Job: carry one propeller of a small drone and drive it from a gear below. Datum: the top face of the upper bush, z up.

Two sintered bronze bushes, each 2 mm bore, 4 mm outside and 3 mm long, fill z 0 to -3 and z -10 to -13. From below, a plastic gear is pressed on. Its bore is 1.78 mm, and it occupies z -13.15 to -18.2. The propeller slides on from above. Its hexagonal socket is 3.06 mm across flats, from z 0.35 to a floor at z 4.6. An M1.4 x 3 screw passes through that floor, which is 1 mm thick, and must hold the propeller down.

The shaft turns at 6,900 rpm with up to 5.9 mN m and 0.5 N of lift. It must go in from above. Dry outdoor use; 1.2 million a year.

A thin shank with a larger hexagonal end suits cold heading, and at 1.2 million a year it saves turning each head from bar. C10C steel forms easily. Nickel plating protects it outdoors.

The head is 3 mm across flats and 4.45 mm high. It drives the propeller, and it also rests on the upper bush, so the shaft drops in from above and cannot fall through. With the gear on, the two shoulders are 13.3 mm apart over 13.0 mm of bushes, which leaves 0.3 mm of end float.

The journal is ground to 1.96 mm, for 0.04 mm of play in the bushes. Below it the shank steps down to 1.8 mm and is knurled for the gear. Torsion there is only 16 x 5.9 / (π x 1.8³) = 5 MPa. The M1.4 thread is 2.6 mm deep in a 3.2 mm hole, so the screw's 2 mm of reach clamps before it bottoms.

CAD program (build123d, mm):

```python
"""Rotor shaft. It drops in from above. Its hexagon head rests on the upper bush, drives the propeller and takes the propeller's screw.

The solid's z 0 is the shaft's lower end, 18.2 mm below the top face of the upper bush.
PAD_TOP, TOWER_FOOT, GEAR_Z, BUSH_Z and SHAFT_TOP are heights in the drone, where that face lies at 23.4.
"""

import math
from build123d import *

PAD_TOP = 23.4
TOWER_FOOT = 10.5
GEAR_Z = 5.2
BUSH_LONG = 3
END_FLOAT = 0.15
BUSH_Z = (TOWER_FOOT - 0.1, PAD_TOP - BUSH_LONG)
SHAFT_D = 1.96
GEAR_SEAT_D = 1.8
SHAFT_HEX = 3
SHAFT_TOP = 28
ROTOR_SCREW, ROTOR_PITCH, ROTOR_THREAD, ROTOR_HOLE = 1.4, 0.3, 2.6, 3.2  # M1.4


def outline(points, radius=0):
    area = sum(a[0] * b[1] - a[1] * b[0] for a, b in zip(points, points[1:] + points[:1]))
    with BuildSketch() as sketch:
        Polygon(*(points if area > 0 else points[::-1]), align=None)
        if radius:
            fillet(sketch.vertices(), radius)
    return sketch.sketch


def discs(places, d):
    with BuildSketch() as sketch:
        with Locations(*places):
            Circle(d / 2)
    return sketch.sketch


def disc(x, y, d):
    return discs([(x, y)], d)


def prism(sketch, start, end, draft=0, mode=Mode.ADD, on=Plane.XY):
    """Extrudes a sketch from one level to another; it narrows on its way by the draft."""
    return extrude(on.offset(start) * sketch, abs(end - start), dir=on.z_dir * math.copysign(1, end - start), taper=draft, mode=mode)


def cut(sketch, start, end, draft=0, on=Plane.XY):
    return prism(sketch, start, end, draft, Mode.SUBTRACT, on)


def turned(profile, x=0, y=0, mode=Mode.ADD):
    """Revolves (radius, z) points about an upright axis."""
    return revolve(Pos(x, y) * (Plane.XZ * outline(profile)), Axis((x, y, 0), (0, 0, 1)), mode=mode)


def hexagon(flats):
    with BuildSketch() as sketch:
        RegularPolygon(flats / 2, 6, major_radius=False)
    return sketch.sketch


def shaft_profile(journal=SHAFT_D):
    """From the gear's knurled seat at the lower end up to the head, which is round here."""
    step, neck, top = (z - GEAR_Z for z in (BUSH_Z[0] - END_FLOAT, PAD_TOP + END_FLOAT, SHAFT_TOP))
    corner = SHAFT_HEX / math.sqrt(3) + 0.02
    return [(0, 0), (GEAR_SEAT_D / 2 - 0.15, 0), (GEAR_SEAT_D / 2, 0.3), (GEAR_SEAT_D / 2, step - 0.2), (journal / 2, step + 0.1), (journal / 2, neck), (SHAFT_HEX / 2, neck), (corner, neck + 0.2), (corner, top - 0.4), (SHAFT_HEX / 2 - 0.1, top), (0, top)]


top = SHAFT_TOP - GEAR_Z
with BuildPart() as shaft:
    turned(shaft_profile())
    prism(hexagon(SHAFT_HEX), 0, top, mode=Mode.INTERSECT)
    cut(disc(0, 0, ROTOR_SCREW), top, top - ROTOR_THREAD)
    cut(disc(0, 0, ROTOR_SCREW - ROTOR_PITCH), top, top - ROTOR_HOLE)

result = shaft.part
```
